Needed: the ring that passes a nut's force from a ball bearing to the disc springs of a hoist's slip clutch. Distances run along the shaft from the clutch hub's face, on which the first spring rests.

- Two disc springs, 50 × 25.4 × 3 mm, lie rim to rim, so their inner edges point outward. Set to 10 kN they take up 6.8 mm together; pressed flat, 6 mm.
- The ring must keep both springs central.
- The inner ring of a 6204 bearing presses from the other side, at 10 mm. It is 28.6 mm across its shoulder. The bearing's outer ring stands still and must not be touched.
- The shaft is 19.97 mm in diameter and plain here. The ring has to slide on it as the clutch is set.
- It runs in oil at 170 rpm.
- 3,000 are needed each year.

The ring is a collar with a neck. The collar carries the force and the neck centres the springs. It is turned from C45 bar in one simple shape, with a 20 mm bore that slides on the shaft.

The neck is 25.2 mm in diameter, 0.1 mm clear of the springs all round. At 5.5 mm long it reaches into both of them. Even with the springs pressed flat, 6 mm remain between hub and collar, so the neck never touches the hub and cannot take force from the springs.

The collar is 31 mm across and 3.2 mm thick. The springs push on it at 25.4 mm diameter, straight in line with the bearing's inner ring, so it is squeezed and hardly bent. A 1.5 mm chamfer cuts its bearing side down to 28 mm, inside the inner ring's 28.6 mm, and keeps it off the outer ring. The inner ring's bore has 1 mm corners, so the contact there runs from 22 to 28 mm across and takes 10,000 N / 236 mm² = 42 MPa, which C45 bears without hardening.

The model, in build123d:

```python
"""Pressure ring. Z runs along the shaft; the clutch hub's face is at Z = 115 (CLUTCH_FRONT), and the bearing at Z = 125."""

from build123d import *

CLUTCH_BACK = 83
CLUTCH_PLATE = 6
LINING_T = 2
CLUTCH_FACE = 16
DISC_SPRING_H = 3.4
CLUTCH_WHEEL = CLUTCH_BACK + CLUTCH_PLATE + LINING_T
CLUTCH_MID = CLUTCH_WHEEL + CLUTCH_FACE / 2
CLUTCH_FRONT = 2 * CLUTCH_MID - CLUTCH_BACK
PRESSURE_RING = CLUTCH_FRONT + 2 * DISC_SPRING_H
LAY_D = 20
LAY_BEARING = 125


def outline(*corners):
    """A polygon from corners (x, y), (x, y, radius) or (x, y, -chamfer)."""
    if sum(a[0] * b[1] - a[1] * b[0] for a, b in zip(corners, corners[1:] + corners[:1])) < 0:
        corners = corners[::-1]
    with BuildSketch() as shape:
        Polygon(*[c[:2] for c in corners], align=None)
        for x, y, size in (c for c in corners if len(c) == 3):
            (fillet if size > 0 else chamfer)(shape.vertices().sort_by_distance((x, y, 0))[0], abs(size))
    return shape.sketch


def turned(*corners, mode=Mode.ADD):
    """Revolves an outline of (radius, z) about Z."""
    revolve(Plane.XZ * outline(*corners), Axis.Z, mode=mode)


SPRING_NECK = PRESSURE_RING - 5.5  # it centres the disc springs
PRESSURE_COLLAR = [(LAY_D / 2, SPRING_NECK, -0.3), (12.6, SPRING_NECK, -0.5), (12.6, PRESSURE_RING), (15.5, PRESSURE_RING, -0.3), (15.5, LAY_BEARING, -1.5), (LAY_D / 2, LAY_BEARING, -0.3)]
section = PRESSURE_COLLAR

with BuildPart() as part:
    turned(*section)

result = part.part
```
